A firefighting drone needs a removable cover over its front equipment bay. We need 30 a year.

Datum: the seam with the next cover aft, on the centreline, at the hull's top edge. x runs forward, z up.

- Hull edge below: 400 mm wide to x 800, then curving in to a nose of 36 mm radius that ends at x 1,195.
- The next cover's top is at z 50, and its upper edges are rounded to 50 mm.
- Aluminium flanges support the cover from below at z 47. M5 threads lie at x 13, 498 and 822, y ±110. Each screw has a flanged sleeve, 6.9 mm across and 3.3 mm long under its 14 mm flange.
- An air scoop, 290 × 150 mm, is bonded on top. Its mouth is at x 470 and faces aft, and it runs forward to x 760. Its air must reach the bay.
- Rotor wash presses with about 0.5 kPa. The cover sees sun, rain and ash, and swings of 30 K either way from assembly.

This is a large, lightly loaded shell at 30 a year, so I thermoform it in 3 mm PC-ABS over one simple mould. Bare PC-ABS turns brittle in the sun, so the shell is painted. The sides round over into the top through the full 50 mm of height. That matches the cover behind and lets the shell lift straight off the mould. The aft end stays open and stops 0.8 mm short of the seam.

Plastic grows about 50 millionths per kelvin more than the aluminium below. Over the 809 mm from first to last screw row, 30 K gives 1.2 mm. The aft row therefore has a 7 mm hole and a slot of the same width that locate the cover on the sleeves, and the other two rows have 10 mm holes with 1.5 mm of play all round. The 3 mm wall is thinner than the 3.3 mm sleeves, so the screws never clamp it and it can slide lengthwise.

It must slide across the aft row too. Over the 220 mm between that row's two sleeves, 30 K gives 0.33 mm, and two round holes would leave only 0.1 mm. The right one, at y -110, is therefore the slot, 7 mm wide and 8 mm long across the cover. With the round hole's play that leaves 0.6 mm either way, and the sleeve's 14 mm flange still covers it.

Six 25 mm holes at x 575 and 610 pass the scoop's air into the bay.

The model, in CadQuery:

```python
"""Front deck. The brief's datum lies at x = 690, y = 0, z = 950 here."""

import math
import cadquery as cq

MAST_X = 1350


def sin(degrees):
    return math.sin(math.radians(degrees))


def cos(degrees):
    return math.cos(math.radians(degrees))


SKIN, SEAM, COVER_GAP = 3, 0.09, 0.75  # each shell stands back so far from a bonded seam, and so much more from one that opens
DATUM_HOLE, COVER_HOLE = 7, 10  # round the limiters: one row locates a cover, and the others take the frame's scatter and the plastic's growth
HALF_W = 200
SHEER_Z = 950
DECK_Z = 1000
NOSE_X = 1885
DECK_SEAM = 690
NOSE_START = 1490
NOSE_TIP_R = 36
SCOOP_X = 1160  # its mouth
BAY = 120  # from a boom's middle to its bulkheads
DECK_SCREW_Y, SEAM_EDGE, DECK_ROW = 110, 13, 42
DECK_SCREW_X = (DECK_SEAM + SEAM_EDGE, MAST_X - BAY - DECK_ROW, MAST_X + BAY + DECK_ROW)
SLOT_L = 8  # the right datum hole is a slot across the deck, for the plastic's growth between the two
DECK_START = DECK_SEAM + COVER_GAP


def plan(x0, z, inset=0, wall=0):
    """The fuselage's nose seen from above, from x0 on, drawn in by inset."""
    w = HALF_W - inset
    tip_r, run = NOSE_TIP_R - wall, NOSE_X - NOSE_TIP_R - NOSE_START
    ogive_r = (run**2 + HALF_W**2 - NOSE_TIP_R**2) / (2 * (HALF_W - NOSE_TIP_R))
    r, drop = ogive_r - inset, ogive_r - HALF_W
    turn = math.acos(drop / (r - tip_r))

    def on(share, side):
        return (NOSE_START + r * math.sin(turn * share), side * (r * math.cos(turn * share) - drop))

    tip = (NOSE_START + (r - tip_r) * math.sin(turn) + tip_r, 0)
    return (
        cq.Workplane("XY", origin=(0, 0, z))
        .moveTo(x0, -w)
        .lineTo(*on(0, -1))
        .threePointArc(on(0.5, -1), on(1, -1))
        .threePointArc(tip, on(1, 1))
        .threePointArc(on(0.5, 1), on(0, 1))
        .lineTo(x0, w)
        .close()
        .val()
    )


def deck_body(wall=0):
    """A solid length of deck, or its room: its edge is a quarter round."""
    r = DECK_Z - SHEER_Z
    slices = []
    for angle in range(-10, 91, 10):
        inset = r - (r - wall) * cos(angle) if angle >= 0 else wall - 0.5
        slices.append(plan(DECK_START - 25, SHEER_Z + (r - wall) * sin(angle), inset, wall))
    return cq.Workplane(obj=cq.Solid.makeLoft(slices))


def down(spots, d):
    """Cutters for holes through the deck's top."""
    return cq.Workplane("XY", origin=(0, 0, DECK_Z + 2)).pushPoints(spots).circle(d / 2).extrude(-(SKIN + 4))


trim = cq.Workplane("XY", origin=(DECK_START + SEAM, -300, SHEER_Z + SEAM)).box(
    NOSE_X + 10 - DECK_START, 600, 350, centered=False
)

datum_slot = (
    cq.Workplane("XY", origin=(0, 0, DECK_Z))
    .center(DECK_SCREW_X[0], -DECK_SCREW_Y)
    .slot2D(SLOT_L, DATUM_HOLE, 90)
    .extrude(SKIN + 2, both=True)
)

result = (
    deck_body()
    .intersect(trim)
    .cut(deck_body(SKIN))
    .cut(down([(DECK_SCREW_X[0], DECK_SCREW_Y)], DATUM_HOLE))
    .cut(down([(x, s * DECK_SCREW_Y) for x in DECK_SCREW_X[1:] for s in (1, -1)], COVER_HOLE))
    .cut(down([(SCOOP_X + x, y) for x in (105, 140) for y in (-35, 0, 35)], 25))  # air under the scoop
    .cut(datum_slot)
)
```
